A cap is pulled over a padded form and a hot platen presses down on it. This part is the rigid core under the padding.

Datum: centre of its flat underside. It sits on a 120 × 80 × 2.5 mm steel plate, itself carried by a 35 mm square post at the centre. Two M5 × 12 screws come up through the plate at 28 mm left and right.

Over it go 6 mm of sponge and a 2.5 mm skin. The skin's outer face must be an arc of 85 mm radius across the width, with its crown 32 mm above the datum. The pocket inside the skin is 115 mm wide and 74 mm long.

The worst load is 2,450 N downward, spread over the pad. The platen runs at up to 225 °C. Yearly need: 2,000.

Taking 8.5 mm of padding off the outer arc gives this face: 76.5 mm radius, crown at 23.5 mm. The shape is the same along its whole length, so it is a 6063 aluminium extrusion, sawn to 74 mm to fill the pocket.

Carried to the plate, the arc would end in a feather edge at 55 mm from the centre. I stop it at 53 mm, which leaves a short upright edge and room for the sponge to tuck in.

A solid bar would waste metal. Four voids leave 4.5 mm walls, a 4.5 mm centre rib and two 10 mm ribs over the screws. The post supports only the middle, but the roof and floor act together as a deep beam, so the overhang is lightly stressed.

The screws reach 9.5 mm into the part; the M5 threads are 11 mm deep, tapped from below into the thick ribs.

CAD program (CadQuery, mm):

```python
"""Form."""

import cadquery as cq

PITCH = {3: 0.5, 4: 0.7, 5: 0.8, 8: 1.25, 10: 1.5, 12: 1.5}
PAD_H = 32
PAD_R = 85
PAD_T = 2.5
CUSHION_T = 6
FORM_W, FORM_L, FORM_WALL, FORM_RIB, FORM_SCREW_X, FORM_THREAD = 106, 74, 4.5, 10, 28, 11  # under the pad
FORM_R = PAD_R - PAD_T - CUSHION_T


def tapped(d, depth):
    """A blind thread with the room that its tap needs."""
    screws = cq.Workplane("XY").rarray(2 * FORM_SCREW_X, 1, 2, 1)
    thread = screws.circle(d / 2).extrude(depth)
    drill = screws.circle((d - PITCH[d]) / 2).extrude(depth + 2 * PITCH[d], combine=False)
    return thread.union(drill)


def segment(radius, x0, x1, z0):
    """A length of the form from x0 to x1 and above z0, concentric with the pad's face."""
    plane = cq.Workplane("XZ", origin=(0, FORM_L / 2, 0))
    disc = plane.moveTo(0, PAD_H - PAD_R).circle(radius).extrude(FORM_L)
    return (
        plane.moveTo(x0, z0)
        .rect(x1 - x0, PAD_H + 1 - z0, centered=False)
        .extrude(FORM_L)
        .intersect(disc)
    )


form = segment(FORM_R, -FORM_W / 2, FORM_W / 2, 0).edges("|Y").fillet(0.5)

for x0, x1 in (
    (FORM_WALL / 2, FORM_SCREW_X - FORM_RIB / 2),
    (FORM_SCREW_X + FORM_RIB / 2, FORM_W / 2),
):
    void = segment(FORM_R - FORM_WALL, x0, x1, FORM_WALL).edges("|Y").fillet(1.5)
    form = form.cut(void).cut(void.mirror("YZ"))

result = form.cut(tapped(5, FORM_THREAD))
```
